- Clamping plate that presses a toothed belt against a block, so that the belt can pull a stage. Datum: x along the belt from the block's middle, z up from a fixed plate below.
- The block is 28 mm long. Its flat seat runs from z 9 to 16 and has M3 threads at x = ±4, z 12.5.
- Below the seat, the block's face is set back by 1.1 mm. There lies the belt, 1.35 mm thick, from z 2.5 to 8.5.
- The belt pulls with 28 N and must not slip. Assume friction of 0.3 on both its faces.
- The stage's flat underside is at z 16 and must rest on the block alone.
- A pulley comes within 19 mm of the block's middle.
- 400 a year, two in each instrument.

To hold 28 N by friction on two faces, the jaw must press with 28 / (2 x 0.3) = 47 N. The belt's middle is 7 mm below the screws, so the jaw bends with 47 x 7 = 329 N mm.

A 2 mm sheet is enough. Across the two 3.4 mm screw holes 21.2 mm of width remain, and the stress there is 329 / (21.2 x 2² / 6) = 23 MPa. That is far below the yield of 5052 aluminium, so the jaw stays straight and the block's step decides the squeeze.

The plate is 28 mm long, as the block is, and grips the belt over that whole length. It runs from z 1.5 to 15.8. Its lower edge covers the belt's full width and clears the fixed plate. Its upper edge lies 0.2 mm below the stage. The M3 screws leave the jaw just as much play in its 3.4 mm holes, so it is pushed down, away from the stage, while they are tightened. The stage then rests on the block alone.

It is a flat outline with two holes: laser cut, then tumbled to take off the burr beside the belt.

CAD program (OpenSCAD, mm):

```openscad
// Belt jaw, drawn flat: y here is the brief's z, and the thickness runs along z.

$fn = 96;

SIDES = [-1, 1];
CLEAR = 3.4;  // M3
SHEET = 2;
eps = 0.01;

module block(x0, x1, y0, y1, z0, z1, r) {
    translate([0, 0, z0])
        linear_extrude(z1 - z0)
            offset(r)
                translate([x0 + r, y0 + r])
                    square([x1 - x0 - 2 * r, y1 - y0 - 2 * r]);
}

module through(x, y, d, thickness) {
    translate([x, y, -eps])
        cylinder(d = d, h = thickness + 2 * eps);
}

difference() {
    block(-14, 14, 1.5, 15.8, 0, SHEET, r = 1);
    for (i = SIDES)
        through(i * 4, 12.5, CLEAR, SHEET);
}
```
